On a drone's camera gimbal the tilt servo sits inside the camera and turns itself against a fixed spline. This part holds that spline and carries one side of the camera. x runs outward on the tilt axis from the camera's middle, y aft, z up, in mm.
- Spline: 12 teeth, 3.9 across, from x 19.6 to 23.1, with a 1.7 mm screw in its end.
- Camera neck: 11 outside, 8.6 inside, ending at x 25.5. It turns 90° in all.
- Fixed arm: from x 22.5 to 31.3 and from y 4 aft, a channel with 1.2 mm walls, open below. Its front end is hollowed to a 14.6 mm saddle round the axis, which holds the part from behind and above only. The walls' edges and a 4 mm screw boss end flat at z −4. A 1.7 mm screw goes up into the boss at (25.4, 12.5).
- Torque is at most 0.05 N m.
- Stay within x 42, for ground clearance when the camera rolls.
- We build 30,000 gimbals a year, with one each.

One ABS moulding does both jobs. Outside it is a closed cup, 14.6 mm across where it fills the saddle, stepped to 13.6 mm from x 29, and it ends at x 37. Inside, an 11.35 mm bore runs over the last 3 mm of the camera's neck as a plain bearing with about 0.17 mm all round.

From the cup's end a post of about 6.3 mm reaches back through the hollow neck and takes almost all of the spline. More than 1 mm stays free between post and neck, so they never rub. The retaining screw comes from outside through a deep counterbore, which also cores out the post.

A lug about 1.4 mm thick lies under the arm and takes the screw at y 12.5. When full torque pulls the lug down and the saddle takes the counter-force, the screw sees 50 N mm / 12.5 mm = 4 N. The other way is harder: the lug pries on the boss's edge, 2 mm beyond the screw, and only the screw keeps the cup from dropping out of the saddle. It then sees up to 50 N mm / 2 mm = 25 N. About 2 mm of full thread in ABS, at a cautious 10 MPa in shear, holds π × 1.7 × 2 × 10 = 107 N, so a single one is enough.

CAD program (build123d, mm):

```python
"""Drive barrel."""

import math
from build123d import *

WALL = 1.2
SERVO_BOSS_H = 2.5
SPLINE_D = 3.9
SPLINE_H = 3.5
YOKE_X = (22.5, 31.3)
YOKE_Z = (-4, 7)
BARREL_SCREW = (25.4, 12.5)
BARREL_D = 14.6
DRIVE_BARREL = (29, 37, 13.6)
CASE_W = 37
NECK_D = 11
TILT_FACE = CASE_W / 2 - WALL - 0.2
SMALL_CLEAR = 2
SMALL_HEAD = 3.6


def inset(points, by, closed=True):
    """A polyline moved to its left, with mitred corners."""
    normals = [Vector(a[1] - b[1], b[0] - a[0]).normalized() for a, b in zip(points, [*points[1:], points[0]])]
    if not closed:
        normals = [*normals[:-1], normals[-2], normals[0]]
    moved = [Vector(*p) + (normals[k - 1] + normals[k]) * (by / (1 + normals[k - 1].dot(normals[k]))) for k, p in enumerate(points)]
    return [(p.X, p.Y) for p in moved]


def ring(points, z):
    return Wire.make_polygon([(x, y, z) for x, y in points])


def prism(points, z0, z1, draft=1.0):
    """An anticlockwise outline at z0, drawn to z1 with draft."""
    return Solid.make_loft([ring(points, z0), ring(inset(points, abs(z1 - z0) * math.tan(math.radians(draft))), z1)], ruled=True)


def oblong(x0, x1, y0, y1):
    return [(x0, y0), (x1, y0), (x1, y1), (x0, y1)]


def rod(start, end, d, draft=0.0):
    """A round bar in any direction; with draft it narrows toward its end."""
    way = Vector(end) - Vector(start)
    if draft:
        return Solid.make_cone(d / 2, d / 2 - way.length * math.tan(math.radians(draft)), way.length, Plane(start, z_dir=way))
    return Solid.make_cylinder(d / 2, way.length, Plane(start, z_dir=way))


def spline(start, end, grow=0.0):
    """A servo's output: twelve teeth."""
    way = Vector(end) - Vector(start)
    star = [((r := SPLINE_D / 2 + grow - 0.22 * (k % 2)) * math.cos(k * math.pi / 12), r * math.sin(k * math.pi / 12)) for k in range(24)]
    return Plane(start, z_dir=way) * prism(star, 0, way.length, 0)


def barrel_lug(side):
    """The plate under the yoke's arm."""
    end = lambda x, t: Wire.make_polygon([(side * x, y, z) for y, z in oblong(3, 16 - 1.3 + t, YOKE_Z[0] - t, YOKE_Z[0])])
    return Solid.make_loft([end(YOKE_X[0], 1.4), end(DRIVE_BARREL[0], 1.3)], ruled=True)


def barrel_pin(side):
    return rod((side * BARREL_SCREW[0], BARREL_SCREW[1], YOKE_Z[0]), (side * BARREL_SCREW[0], BARREL_SCREW[1], -12), SMALL_CLEAR)


TILT_TIP = TILT_FACE + SERVO_BOSS_H + SPLINE_H

step, end, d = DRIVE_BARREL
with BuildPart() as barrel:
    add([rod((YOKE_X[0], 0, 0), (step, 0, 0), BARREL_D, 0.6), rod((step, 0, 0), (end, 0, 0), d, 1)])
    chamfer(barrel.edges().sort_by(Axis.X)[-1], 0.5)
    add(barrel_lug(1))
    add(rod((YOKE_X[0], 0, 0), (end - WALL, 0, 0), NECK_D + 0.35, 0.6), mode=Mode.SUBTRACT)
    add(rod((end - 0.5, 0, 0), (TILT_TIP - SPLINE_H + 0.2, 0, 0), 6.5, 0.6))  # post that holds the servo's spline
    add([spline((TILT_TIP - SPLINE_H, 0, 0), (TILT_TIP, 0, 0), 0.02), rod((TILT_TIP, 0, 0), (end, 0, 0), SMALL_CLEAR),
         rod((end, 0, 0), (TILT_TIP + WALL, 0, 0), SMALL_HEAD + 0.3, 0.6), barrel_pin(1)], mode=Mode.SUBTRACT)

result = barrel.part
```
